A floor robot's front bumper floats round a flange on the chassis. This part closes the bumper from below and keeps it on that flange. Datum: floor under the robot's centre, y forward, mm.
- Bumper: outer radius 170, lower edge z 20, ends at y -7; its upper lip rests on a ledge of the top shell; fixing points at radius 164.6, ±9°, ±38° and ±62° from the front.
- Chassis: wall radius 153; flange radius 161.4 about (0, -5), z 17 to 20.
- Travel: 4 straight back, plus 0.7° of swing. This part sets both ends of the travel.
- Two notches in the flange at x ±157.4, each 8.6 wide, from y 5.75 to 18.05, are there for the forward stop.
- A downward sensor, 16 x 5.4, sits at y 154.6 in a pod of the chassis, 22 x 9.8, that reaches down to z 14.4. The pod must stay clear.
- Springs push forward with 3 N; a hard knock brings 100 N.
- Stay 13 or more above the floor.
- 50,000 a year.

The top shell's ledge carries the bumper, and the strip keeps it from rising: it reaches under the chassis flange, at rest only behind y 135, so it must slide beneath that flange without lifting it. I make it a moulded ABS arc, 2.3 thick, with its top at z 16.7: 0.3 under the flange. A rim rises to z 20 and meets the bumper.

Pegs 4 x 8 stand in the two notches. Their front faces hold the bumper against its springs, and 2.3 of room on each side lets it swing. Four blocks, at x ±17 and ±60, meet the flange after exactly 4 of travel; a square 100 N knock gives each at most 25 N.

The inner edge has radius 155.2 about a centre moved 2.2 forward, which leaves 4.4 to the chassis wall in front, where the travel needs it. A notch 24 wide, out to y 163.9, clears the sensor's pod throughout the stroke, with 0.4 left in front at its end.

Six bosses reach up to the bumper at z 20. Screw heads sit in recesses 1.5 deep, and the outer lower edge is chamfered.

The part in CadQuery (millimetres):

```python
"""Bottom strip."""

from math import cos, radians, sin, tan
import cadquery as cq

DRAFT = 1.0
LEAST_DRAFT = 0.6
SMALL_CLEAR_D = 2.5
BODY_R = 170
CHINE_Z = 17
SKIRT_Z = 20
NOSE_R = 161.4
NOSE_Y = -5
BUMPER_END_Y = -7
BUMPER_TRAVEL = 4
STRIP_Z, STRIP_R, STRIP_SCREW_R, STRIP_SCREW_ANGLES = 14.4, 155.2, 164.6, (-62, -38, -9, 9, 38, 62)
GUIDE_X = 157.4
GUIDE_Y = 14
GUIDE_W = 4
GUIDE_L = 8
STOP_XS = (17, 60)
STOP_W = 8
STRIP_SINK = 1.5
CLIFFS, CLIFF_L, CLIFF_W = [(154.6, 0, 4.7), (147, 54.5, 0), (147, -54.5, 0)], 16, 5.4  # radius, angle from the front, and height over the belly


def polar(r, angle, centre=(0, 0)):
    return centre[0] + r * cos(radians(angle)), centre[1] + r * sin(radians(angle))


def from_front(r, angle):
    return polar(r, 90 - angle)


def both(*places):
    """Each place and its twin on the left."""
    return [(side * x, y) for x, y in places for side in (1, -1)]


def placed(shape, places, z):
    """A copy of a shape at each place, at height z."""
    return cq.Workplane("XY", origin=(0, 0, z)).pushPoints(places).eachpoint(lambda loc: shape.moved(loc))


def peg(d, z0, z1, taper=LEAST_DRAFT):
    """A drafted boss or cored hole, d across at its tip z1."""
    root = d / 2 + (z1 - z0) * tan(radians(taper))
    return cq.Solid.makeCone(root, d / 2, z1 - z0)


STRIP_SCREWS = [from_front(STRIP_SCREW_R, a) for a in STRIP_SCREW_ANGLES]

top = CHINE_Z - 0.3
strip = (
    cq.Workplane("XZ")
    .polyline([
        (STRIP_R - 5, STRIP_Z),
        (BODY_R - 3, STRIP_Z),
        (BODY_R - 0.6, CHINE_Z + 0.5),
        (BODY_R - 0.65, SKIRT_Z),
        (BODY_R - 2.6, SKIRT_Z),
        (BODY_R - 4, top),
        (STRIP_R - 5, top),
    ])
    .close()
    .revolve(360, (0, 0, 0), (0, 1, 0))
    .rotate((0, 0, 0), (0, 0, 1), -90)
)
strip = strip.cut(
    cq.Workplane("XY")
    .box(400, 200 + BUMPER_END_Y, SKIRT_Z, centered=(True, False, False))
    .translate((0, -200, 0))
)
strip = strip.cut(
    cq.Workplane("XY").center(0, BUMPER_TRAVEL / 2 + 0.2).circle(STRIP_R).extrude(SKIRT_Z)
)
strip = strip.cut(
    cq.Workplane("XY")
    .box(
        CLIFF_L + 8,
        2 * (CLIFFS[0][0] + CLIFF_W / 2 + BUMPER_TRAVEL + 2.6),
        SKIRT_Z,
        centered=(True, True, False),
    )
    .edges("|Z")
    .fillet(3)
)

# screws
strip = (
    strip
    .union(placed(peg(5.6, top, SKIRT_Z), STRIP_SCREWS, top))
    .cut(placed(peg(SMALL_CLEAR_D - 0.1, STRIP_Z, SKIRT_Z, DRAFT), STRIP_SCREWS, STRIP_Z))
    .cut(placed(cq.Solid.makeCylinder(4.5 / 2, STRIP_SINK), STRIP_SCREWS, STRIP_Z))
)

# guides
guide = (
    cq.Workplane("XY")
    .placeSketch(cq.Sketch().rect(GUIDE_W, GUIDE_L).vertices().fillet(1))
    .extrude(SKIRT_Z - 0.1 - top, taper=DRAFT)
)
strip = strip.union(placed(guide.val(), both((GUIDE_X, GUIDE_Y)), top))

# end stops
stop_h = CHINE_Z + 2 - top
lean = stop_h * tan(radians(LEAST_DRAFT))
end_stops = cq.Workplane("XZ", origin=(0, BODY_R, top))
for x, _ in both(*[(x, 0) for x in STOP_XS]):
    end_stops = end_stops.polyline([
        (x - STOP_W / 2, 0),
        (x + STOP_W / 2, 0),
        (x + STOP_W / 2 - lean, stop_h),
        (x - STOP_W / 2 + lean, stop_h),
    ]).close()
outer = cq.Solid.makeCone(BODY_R - 2.2, BODY_R - 2.2 - lean, stop_h, pnt=cq.Vector(0, 0, top))
inner = cq.Solid.makeCone(NOSE_R, NOSE_R + lean, stop_h, pnt=cq.Vector(0, NOSE_Y + BUMPER_TRAVEL, top))
end_stops = (
    end_stops.extrude(30)
    .intersect(cq.Workplane(obj=outer))
    .cut(cq.Workplane(obj=inner))
)
strip = strip.union(end_stops)

result = strip
```
